This wall closes the rear of a pipe crawler's sealed, welded steel hull and carries the operator's fittings. We need 30 a year. Heights are from the ground, sides from the centreline.

The hull's outside is 130 mm out at 32 high, 184.4 at 61, then straight to 90.9 at 236.8; its lower bends have 6 mm outer radius. The lid's underside is at 238. A 63.5 mm tube passes at height 80, held by four M5 screws on a 92 mm circle, at 45°. Two M8 track adjusters sit at ±128.2, height 90. Two M12 recovery eyes sit at ±92, height 54, each pulled with 1,600 N into a threaded block behind.

Find places for: stop button (38 mm head) and main switch, 22.3 mm holes; motor socket and charging socket, 16.2; vent, 12.2; antenna, 6.5. A 46 mm hose elbow stands outside at height 165, on the centreline. It gets wet.

The outline and most of the holes are given, so the work is in placing the fittings. I laser-cut the wall from 3 mm S235: it welds to the hull, is powder coated with it, and every hole comes from one set-up. The lower corners take the hull's 6 mm radius, and the top edge stops 1.2 mm under the lid.

The stop button goes at 88 mm left, 146 high, where its head is more than 45 mm clear of the elbow. The switch sits below it at height 104. The charging socket goes to the other side, at 105 mm and height 132, away from both. Vent and antenna are high, at 186 and 192, above standing water. The motor's socket is at 54 mm, height 168.

The tube's hole is 64.5 mm, 0.5 mm clear all round. The eyes' holes are plain 13 mm, so the pull goes into the blocks' threads. Four 6.4 mm holes take pressed-in M5 nuts for the tube's screws.

CAD program (CadQuery, mm):

```python
"""Rear wall. X runs to the hull's left from the centreline, Y up from the ground, and Z forward into the hull from the wall's outer face."""

import math
import cadquery as cq

CAMBER = 28
SIN, COS, TAN = (f(math.radians(CAMBER)) for f in (math.sin, math.cos, math.tan))
SIDES = (1, -1)
CLEAR = {3: 3.4, 4: 4.5, 5: 5.5, 6: 6.6, 8: 9, 10: 10.5, 12: 13, 16: 16.5}
CLINCH_HOLE = {3: 4.2, 5: 6.4}
TRACK_W = 65
BAND_T = 9
CLEAT_H = 10
WHEEL_D = 248
WHEEL_W = 90
WHEEL_GAP = 10
RIM_H = 10
TREAD_R = WHEEL_D / 2 - RIM_H
TRACK_MID = WHEEL_GAP + WHEEL_W / 2
AXLE_Y = 160
AXLE_Z = (TREAD_R + BAND_T + CLEAT_H) * COS - (TRACK_MID - TRACK_W / 2) * SIN
WALL_T = 3
BEND_R = 3
KNUCKLE_V = -52
KEEL_Z = 32
DECK_Z = 240
DECK_T = 2
WALL_GAP = 1.2
DRAW_W = -36
BARREL_Z = 80
BARREL_D = 63.5
BARREL_PCD = 92
EYE_THREAD = 12
EYE_Y = 92
EYE_Z = 54
REAR_PORTS = {  # distance to the left, height, hole
    "stop": (88, 146, 22.3), "switch": (86, 104, 22.3), "auger": (54, 168, 16.2), "antenna": (-34, 192, 6.5), "charge": (-105, 132, 16.2), "vent": (-62, 186, 12.2),
    **{f"eye {side}": (side * EYE_Y, EYE_Z, CLEAR[EYE_THREAD]) for side in SIDES},
    **{f"draw {side}": (side * (AXLE_Y + DRAW_W * COS), AXLE_Z + DRAW_W * SIN, CLEAR[8]) for side in SIDES},
}


def both_sides(points):
    """A half outline and its mirror image."""
    return points + [(-x, y) for x, y in points[::-1]]


def wall_y(z):
    """Half the width at height z."""
    return AXLE_Y - (z - AXLE_Z) * TAN


KNUCKLE = (AXLE_Y - KNUCKLE_V * SIN, AXLE_Z + KNUCKLE_V * COS)
KEEL = (KNUCKLE[0] - (KNUCKLE[1] - KEEL_Z) / TAN, KEEL_Z)


def end_plate(thickness):
    """A plate of the hull's section, up to just under the deck."""
    top = DECK_Z - DECK_T - WALL_GAP
    return (
        cq.Workplane("XY")
        .polyline(both_sides([KEEL, KNUCKLE, (wall_y(top), top)]))
        .close()
        .extrude(thickness)
        .edges("|Z and (not >Y)")
        .fillet(BEND_R + WALL_T)
        .edges("|Z and >Y")
        .fillet(DECK_T)
    )


wall = (
    end_plate(WALL_T)
    .faces(">Z")
    .workplane(origin=(0, BARREL_Z, 0))
    .hole(BARREL_D + 1)
    .polarArray(BARREL_PCD / 2, 45, 360, 4)
    .hole(CLINCH_HOLE[5])
)
for y, z, d in REAR_PORTS.values():
    wall = wall.faces(">Z").workplane(origin=(y, z, 0)).hole(d)

result = wall
```
